Filament of 1.75 mm, soft grades included, has to pass from an extruder's feed wheels down through a printer carriage to the hotend without catching or buckling. This part lines that way. Heights are from its lower end, which is flush with the carriage's spigot at the hotend.

- Carriage hole: 2.95 mm, from 0 to 17.2 mm
- Extruder's seat: 3.1 mm, from 17.2 to 25 mm; a 2.0 mm filament bore follows above
- The extruder is lowered over the upper end, which locates it
- Filament pushed at up to 70 N and 35 mm/s; surroundings at 50 °C
- 500 a year

The filament slides along the full 25 mm under load, so low friction decides the material: PTFE. Standard tube of 3 mm outside and 2 mm inside fits both seats, so the part is only cut to length and countersunk.

The 2 mm bore leaves 0.25 mm in all round 1.75 mm filament. That is enough for it to pass freely, and too little for soft filament to fold. Outside, 3 mm presses into the 2.95 mm carriage hole and slides into the 3.1 mm seat above, so the liner stays in the carriage when the extruder is lifted off.

A 0.2 mm countersink opens the upper end to 2.4 mm. A new filament end coming out of the 2.0 mm bore above then enters even if the two are slightly out of line.

The part in build123d (millimetres):

```python
"""Liner."""

from build123d import *

LINER_D = 3
LINER_L = 25
FILAMENT_BORE = 2
TURNED_CHAMFER = 0.2
UPRIGHT = (Align.CENTER, Align.CENTER, Align.MIN)
CUT = Mode.SUBTRACT


def boss(at, way, d, length, mode=Mode.ADD):
    with Locations(Plane(at, z_dir=way)):
        Cylinder(d / 2, length, align=UPRIGHT, mode=mode)


def bore(at, way, d, depth, lead_in=0):
    """A flat-bottomed hole, with a chamfer at its mouth."""
    boss(at, way, d, depth, CUT)
    if lead_in:
        with Locations(Plane(at, z_dir=way)):
            Cone(d / 2 + lead_in, d / 2, lead_in, align=UPRIGHT, mode=CUT)


with BuildPart() as liner:
    Cylinder(LINER_D / 2, LINER_L, align=UPRIGHT)
    bore((0, 0, LINER_L), (0, 0, -1), FILAMENT_BORE, LINER_L, TURNED_CHAMFER)

result = liner.part
```
